Two adjustable screws stop a stair climber's column when it has leaned back far enough. Each screw needs a threaded seat in a rear corner of the column's foot, a folded box of 3 mm mild steel.

- Screw: M8 × 35, upright, head down. Its axis is 10 mm from the inside of the box's rear wall and 8 mm from the inside of its side wall.
- The two walls meet in a bend of 3 mm inner radius. Both end at the level of the seat's underside.
- A thin M8 nut, 13 mm across flats, locks the screw from below.
- Load: 1.5 kN up along the screw, with the full load at rest and 400 N on the handles.
- One seat in the left corner, one in the right: 600 a year.

The screw stands close to two walls, so the simplest seat is a plate that fills the corner and is welded along both. I cut it by laser from S235, which welds well to the box, and coat it with the foot.

Thickness is set by the thread. At 8 mm the M8 screw has six full turns, so no weld nut is needed, and 1.5 kN is a light load for it. The flat underside takes the lock nut.

The plate is 22 × 20 mm and reaches 12 mm from the screw's axis on its two free sides, which leaves 8 mm of steel outside the thread. The corner that sits in the bend has the same 3 mm radius, so that both edges touch their walls. The opposite corner is rounded to 6 mm. Turned over, the same piece fits the other side.

CAD program (build123d, mm):

```python
"""Stop tab."""

import math
from build123d import *

def polar(centre, radius, angle):
    return (centre[0] + radius * math.cos(math.radians(angle)), centre[1] + radius * math.sin(math.radians(angle)))


def bearing(a, b):
    return math.degrees(math.atan2(b[1] - a[1], b[0] - a[0]))


def closed(runs):
    """A face from points (x, y) and arcs (start, middle, end), joined by straight lines."""
    runs, edges = [r if isinstance(r[0], tuple) else (r,) for r in runs], []
    for run, following in zip(runs, runs[1:] + runs[:1]):
        if len(run) == 3:
            edges.append(Edge.make_three_point_arc(*run))
        if math.dist(run[-1], following[0]) > 1e-5:
            edges.append(Edge.make_line(run[-1], following[0]))
    face = Face(Wire(edges))
    return face if face.normal_at().Z > 0 else -face


def rounded(*corners):
    """A polygon; a third number rounds that corner."""
    runs = []
    for before, corner, after in zip(corners[-1:] + corners[:-1], corners, corners[1:] + corners[:1]):
        at, radius = corner[:2], corner[2] if len(corner) > 2 else 0
        back, on = bearing(at, before), bearing(at, after)
        half = ((on - back + 180) % 360 - 180) / 2
        leg, rise = radius / abs(math.tan(math.radians(half))), radius / abs(math.sin(math.radians(half))) - radius
        runs.append((polar(at, leg, back), polar(at, rise, back + half), polar(at, leg, on)) if radius else at)
    return closed(runs)


PLATE = 3
HEAVY = 8
BOX_X = (686, 809)
BOX_Y = 76
STOP_SCREW = (796, 247)
STOP_SCREW_Y = 65

wall = BOX_Y - PLATE - STOP_SCREW_Y
back = BOX_X[1] - PLATE - STOP_SCREW[0]
with BuildPart() as tab:
    with BuildSketch():
        add(rounded((-12, -12, 6), (back, -12), (back, wall, PLATE), (-12, wall)))
        Circle(4, mode=Mode.SUBTRACT)
    extrude(amount=HEAVY)

result = tab.part
```
